We need the housing of an air-driven swivel head. Datum: front face z = 0, spindle axis x = y = 0.

- Two rack pistons, 25 mm, 82 long, at x ±20, z −22.5; they travel 18.3 either way from y = 0. Air at 6 bar enters from the cap, above each piston and at x ±33, z −7.5; both racks must always push. Their seals must survive being slid in past the pinion's opening.
- Pinion: 24 across, z −16 to −32.
- Bearings: 52 x 7, 4 proud of the front; 26 x 5, flush with the back, z −38.
- Cap on y = 62, 80 x 38: M5 at x ±10.5, z −4.5 and x ±5, z −33.5; 4 mm dowels at x ±35, z −33.
- Block behind: M10 at y ±47.5, 5 mm dowels at y ±25.
- Stop bar in front, y = 47.5: M6 at x ±21, 4 mm dowels at x ±13.
- Bearing ring: four M4 on a 64 circle, at 45° to the x axis.
- Two 4.8 mm round switches beside each rack.

Coolant outside. 500 a year.

The body is cylinder block and bearing housing in one, so I make it from one solid piece of 6061-T6, 80 x 38 x 134. The bar is extruded with the switch grooves in it, because their narrow mouths are slow to mill. It is then milled, deep-drilled and hard anodised for the sliding seals.

The bores are blind, 122 deep from the cap face, which saves a second cap and leaves 0.7 mm beyond the lowest rack position. Between bore and switch groove 2.5 mm of wall remains; at 6 bar that is 0.6 × 12.5 / 2.5 = 3 MPa.

A gallery runs down each side and crosses to the foot of the other cylinder. The two crossings lie 5.5 mm apart in height, leaving 2.5 mm between them. Each bore is widened by 1 mm toward the pinion over 24 mm, with 20° ramps, so a rack's lower seal passes the opening untouched. The block's and the stop bar's dowels each meet one hole and one slot; the cap's sit in two holes.

CAD program (CadQuery, mm):

```python
"""Rotary body."""

import math
import cadquery as cq

CORE = {3: 2.5, 4: 3.3, 5: 4.2, 6: 5, 8: 6.8, 10: 8.5, 14: 12.5}
CLEAR = {3: 3.4, 4: 4.5, 5: 5.5, 6: 6.4, 10: 10.5}
REAM_STOCK = 0.2
POINT = 140  # carbide drills
LEAD = 0.3  # lead-in of small holes
EDGE = 0.5  # chamfer of edges, and lead-in of seats
SLIP = 0.03  # play of a dowel across its slot
SEAL_RAMP = 20  # degrees: the ramps that the racks' lower seals are pushed over
DOWEL = (4, 5.5, 6.3)  # an H7 hole, its depth, the depth of the drill before it
BIG_DOWEL = (5, 6.5, 7.3)
DOWEL_FLOAT = 1  # a pair of dowels meets a hole and a slot, this much longer than wide, that points at the hole
AIR_D = 3.2  # drilled air ways
BODY_W, BODY_T = 80, 38
BODY_LOW, BODY_HIGH = -72, 62
BODY_CHAMFER, SEAM_CHAMFER = 1.2, 0.3
BORE, BORE_X, BORE_Z = 25, 20, -22.5  # two blind cylinders
BORE_L, BORE_DRILL, BORE_DRILLED, BORE_LEAD, BORE_LEAD_ANGLE = 122, 24.6, 123, 0.4, 30
BYPASS_OFFSET, BYPASS_L = 1, 24  # each cylinder is widened toward the pinion, so that its lower seal goes in clear of the window
SUMP_D, SUMP_L = 12, 129.5  # the pilot hole under each cylinder takes its air
SWITCH_PITCH, SWITCH_D, SWITCH_MOUTH, SWITCH_SUNK = 7, 5, 4.2, 2.8  # grooves for round reed switches of 4.8 mm
GALLERY_X, GALLERY_Z = 33, -7.5
GALLERY_D, GALLERY_STEP, GALLERY_END_D = 5.8, 68, 5  # drilled from the cap face, in two steps
CROSS_Y, CROSS_Z = {1: -61.5, -1: -67}, -6.5  # by side: each gallery crosses to the foot of the other cylinder; spread for a wall of 2.5 between them
CROSS_D, CROSS_MOUTH = 3, 16  # the drilling steps down beyond its gallery
DROP_X, DROP_L = 17.5, 19
BALL_SEAT = 3.4
BALL_SEAT_L = 4
MOUNT_Y, MOUNT_CBORE, MOUNT_SUNK = 47.5, 17, 10.5  # two M10 screws
BAR_SCREW_X, BAR_TAP = 21, (6, 7.5, 9, 180)
BAR_TAPS = {1: BAR_TAP, -1: (*BAR_TAP, 0.9)}  # by end: the stop bar's pair, and a spare pair at the foot
BAR_DOWEL_X = 13  # the body has a hole for one and a slot for the other
SLEEVE_X, SLEEVE_Y, SLEEVE_D, SLEEVE_DEEP = 32, -34.5, 9, 2  # seats for centring sleeves
BIG_OD = 52
BIG_SUNK = 3
RELIEF_D, RELIEF_DEEP = 48, 6.5
SMALL_OD = 26
RETAINER_PCD, RETAINER_TAP = 64, (4, 7.2, 8.3)
BLOCK_DOWEL_Y = 25  # the body has a hole for one and a slot for the other
TIMING_X, TIMING_D = 30, 2  # a dimple under the retainer: the hub's dowel points at it as the pinion goes into mesh
CAP_FRONT_SCREW, CAP_REAR_SCREW = (10.5, -4.5), (5, -33.5)  # x and z
CAP_TAP = (5, 8.8, 10.1)
CAP_DOWELS = [(side * 35, -33) for side in (1, -1)]  # the cap has a hole for one and a slot for the other
SIDES = (1, -1)


def polar(r, angle):
    return r * math.cos(math.radians(angle)), r * math.sin(math.radians(angle))


def ramp_length(rise):
    return rise / math.tan(math.radians(SEAL_RAMP))


CAP_SCREWS = [(side * x, z) for x, z in (CAP_FRONT_SCREW, CAP_REAR_SCREW) for side in SIDES]
BAR_DOWELS = [(side * BAR_DOWEL_X, MOUNT_Y) for side in SIDES]
RETAINER_SCREWS = [polar(RETAINER_PCD / 2, 45 + 90 * k) for k in range(4)]


def turned(points):
    """A round piece about Z from its half section, as radius and height."""
    return cq.Workplane("XZ").polyline(points).close().revolve(360, (0, 0), (0, 1)).val()


def bore(*steps, lead=0, lead_angle=45, point=180):
    """A hole down from the origin, in steps of (diameter, depth), with a lead-in and the last drill's point."""
    mouth, last = steps[0][0] / 2 + lead, steps[-1]
    outline, depth = [(0, 0), (mouth, 0)], lead / math.tan(math.radians(lead_angle))
    for d, end in steps:
        if end > depth:
            outline += [(d / 2, -depth), (d / 2, -end)]
            depth = end
    outline.append((0, -depth - (last[0] / 2 / math.tan(math.radians(point / 2)) if point < 180 else 0)))
    return turned(list(dict.fromkeys(outline)))


def tapped(d, depth, drilled, point=POINT, lead=LEAD):
    """A metric thread, its depth, the core drill's depth and point, the lead-in."""
    return bore((d, depth), (CORE[d], drilled), lead=lead, point=point)


def reamed(d, depth, drilled):
    return bore((d, depth), (d - REAM_STOCK, drilled), lead=LEAD, point=POINT)


def slotted(d, depth):
    """A dowel's slot down from the origin, with a lead-in: its flanks locate, and along X the dowel is free."""
    width = d + SLIP
    mouth = width + 2 * LEAD
    return (
        cq.Workplane("XY", origin=(0, 0, -LEAD))
        .slot2D(DOWEL_FLOAT + mouth, mouth)
        .extrude(2 * LEAD)
        .faces("<Z")
        .edges()
        .chamfer(LEAD)
        .union(cq.Workplane("XY").slot2D(DOWEL_FLOAT + width, width).extrude(-depth))
        .val()
    )


def drill(part, face, tool, points=((0, 0),)):
    """Cut the tool into the part at each point of a face's workplane."""
    return part.copyWorkplane(face).pushPoints(points).cutEach(lambda loc: tool.moved(loc), True)


top = cq.Workplane("XY")
cap_face = cq.Workplane("ZX", origin=(0, BODY_HIGH, 0))  # its points are z and x
bottom = cq.Workplane(cq.Plane((0, 0, -BODY_T), (0, 1, 0), (0, 0, -1)))  # its points are y and x

body = (
    cq.Workplane("XY", origin=(0, BODY_LOW, -BODY_T))
    .box(BODY_W, BODY_HIGH - BODY_LOW, BODY_T, centered=(True, False, False))
    .edges("|Y and >Z")
    .chamfer(BODY_CHAMFER)
    .edges("|Y and <Z")
    .chamfer(EDGE)
    .faces("<Y or >Y")
    .edges()
    .chamfer(SEAM_CHAMFER)
)

# switch grooves
grooves = cq.Workplane("XZ", origin=(0, BODY_HIGH, BORE_Z))
body = body.cut(
    grooves.rarray(BODY_W, SWITCH_PITCH, 2, 2).rect(2 * SWITCH_SUNK, SWITCH_MOUTH).extrude(BODY_HIGH - BODY_LOW)
)
body = body.cut(
    grooves.rarray(BODY_W - 2 * SWITCH_SUNK, SWITCH_PITCH, 2, 2).circle(SWITCH_D / 2).extrude(BODY_HIGH - BODY_LOW)
)

# cylinders
cylinder = bore(
    (BORE, BORE_L), (BORE_DRILL, BORE_DRILLED), (SUMP_D, SUMP_L),
    lead=BORE_LEAD, lead_angle=BORE_LEAD_ANGLE, point=POINT,
)
body = drill(body, cap_face, cylinder, [(BORE_Z, side * BORE_X) for side in SIDES])
ramp = BYPASS_L / 2 + ramp_length(2 * BYPASS_OFFSET)
bypass = turned([
    (0, -ramp),
    (BORE / 2 - 2 * BYPASS_OFFSET, -ramp),
    (BORE / 2, -BYPASS_L / 2),
    (BORE / 2, BYPASS_L / 2),
    (BORE / 2 - 2 * BYPASS_OFFSET, ramp),
    (0, ramp),
])
body = drill(body, cq.Workplane("ZX"), bypass, [(BORE_Z, side * (BORE_X - BYPASS_OFFSET)) for side in SIDES])

# cap face
body = drill(body, cap_face, tapped(*CAP_TAP), [(z, x) for x, z in CAP_SCREWS])
body = drill(body, cap_face, reamed(*DOWEL), [(z, x) for x, z in CAP_DOWELS])

# top face
bearing_seats = bore((BIG_OD, BIG_SUNK), (RELIEF_D, RELIEF_DEEP), (SMALL_OD, BODY_T), lead=EDGE)
body = drill(body, top, bearing_seats)  # both bearing seats, in line
body = drill(body, top, tapped(*RETAINER_TAP), RETAINER_SCREWS)
dimple = cq.Solid.makeCone(TIMING_D / 2, 0, TIMING_D / 2, cq.Vector(0, 0, 0), cq.Vector(0, 0, -1))
body = drill(body, top, dimple, [(TIMING_X, 0)])
mount = bore((MOUNT_CBORE, MOUNT_SUNK), (CLEAR[10], BODY_T), lead=EDGE)
body = drill(body, top, mount, [(0, MOUNT_Y), (0, -MOUNT_Y)])
for end, tap in BAR_TAPS.items():
    body = drill(body, top, tapped(*tap), [(side * BAR_SCREW_X, end * MOUNT_Y) for side in SIDES])
hole, slot = BAR_DOWELS
body = drill(body, top, reamed(*DOWEL), [hole])
body = drill(body, top, slotted(*DOWEL[:2]), [slot])
body = drill(body, top, bore((SLEEVE_D, SLEEVE_DEEP), lead=LEAD), [(side * SLEEVE_X, SLEEVE_Y) for side in SIDES])

for side, y in CROSS_Y.items():  # air down each gallery, and across to the foot of the far cylinder
    gallery = bore((GALLERY_D, GALLERY_STEP), (GALLERY_END_D, BODY_HIGH - y + CROSS_D / 2), point=POINT)
    body = drill(body, cap_face, gallery, [(GALLERY_Z, side * GALLERY_X)])
    flank = cq.Workplane(cq.Plane((side * BODY_W / 2, y, CROSS_Z), (0, 1, 0), (side, 0, 0)))
    body = drill(body, flank, bore((BALL_SEAT, CROSS_MOUTH), (CROSS_D, BODY_W / 2 + DROP_X), point=POINT))
    body = drill(body, top, bore((BALL_SEAT, BALL_SEAT_L), (AIR_D, DROP_L), point=POINT), [(-side * DROP_X, y)])

# bottom face
body = drill(body, bottom, bore((SMALL_OD, 2 * EDGE), lead=EDGE))
body = drill(body, bottom, reamed(*BIG_DOWEL), [(BLOCK_DOWEL_Y, 0)])
body = drill(body, bottom, slotted(*BIG_DOWEL[:2]), [(-BLOCK_DOWEL_Y, 0)])

result = body
```
